Sample tubes can leak inside a centrifuge, and the motor stands in the middle of the bowl. This cover keeps liquid out of the motor and out of the air gap round it. Heights are from the motor's top face.

- Motor: 52 mm across, with a 0.5 mm chamfer at the top. Its case stands still but sways on rubber mounts.
- A drive cone, 20 mm across, spins at up to 13,400 rpm in the middle, from 0.5 mm upward.
- The rotor's hollow has its ceiling at 4.5 mm, out to 81 mm across.
- The bowl's collar surrounds the motor. It is 65 mm across outside and its top lies at -5.5 mm. Liquid must drip outside it.
- Cooling air rises between motor and collar and must get out.
- The cover must come off by hand for cleaning with water or 70% ethanol.
- We need 20,000 a year.

A cover that grips a smooth motor and comes off by hand can simply be stretched on. EPDM rubber does this and stands water and ethanol. The skirt's bore is 51.2 mm for a 52 mm motor. Its last 0.8 mm widens to 52.4 mm, so that it starts easily.

The skirt reaches only 4 mm down the motor, which keeps it above the collar. From the skirt's top a brim slopes out to 74 mm across. Liquid drips off about 4.5 mm outside the collar, while over 4.5 mm stays open between brim and collar for the air.

Round the drive cone a lip stands 1.5 mm above the hood's top, so that liquid lying there does not run down to the shaft. Its 21.6 mm hole clears the spinning cone by 0.8 mm all round, and the rotor passes 1.5 mm above it.

Most of the hood is 1.5 mm thick. It is moulded in one piece, with the mould parted at the brim.

The part in build123d (millimetres):

```python
"""Motor hood. Stretched over the motor's top, it sheds spills over the bowl's collar; the cooling air passes under its brim."""

from build123d import *

MOTOR_D = 52
HOOD_R, HOOD_T, HOOD_GRIP, HOOD_TIGHT = 37, 1.5, 4, 0.4
CONE_D = 20


def turned(points):
    """A half section of (radius, z) points, revolved about z."""
    with BuildPart() as part:
        with BuildSketch(Plane.XZ):
            Polygon(*points, align=None)
        revolve(axis=Axis.Z)
    return part.part


hole, grip, t = CONE_D / 2 + 0.8, MOTOR_D / 2 - HOOD_TIGHT, HOOD_T

result = turned([(hole, 0), (grip, 0), (grip, 0.8 - HOOD_GRIP), (grip + 0.6, -HOOD_GRIP), (grip + t, -HOOD_GRIP), (grip + t + 0.2, 0), (HOOD_R, -t), (HOOD_R, 0),
               (grip + t, t), (hole + t + 1, t), (hole + t, 2 * t), (hole, 2 * t)])
```
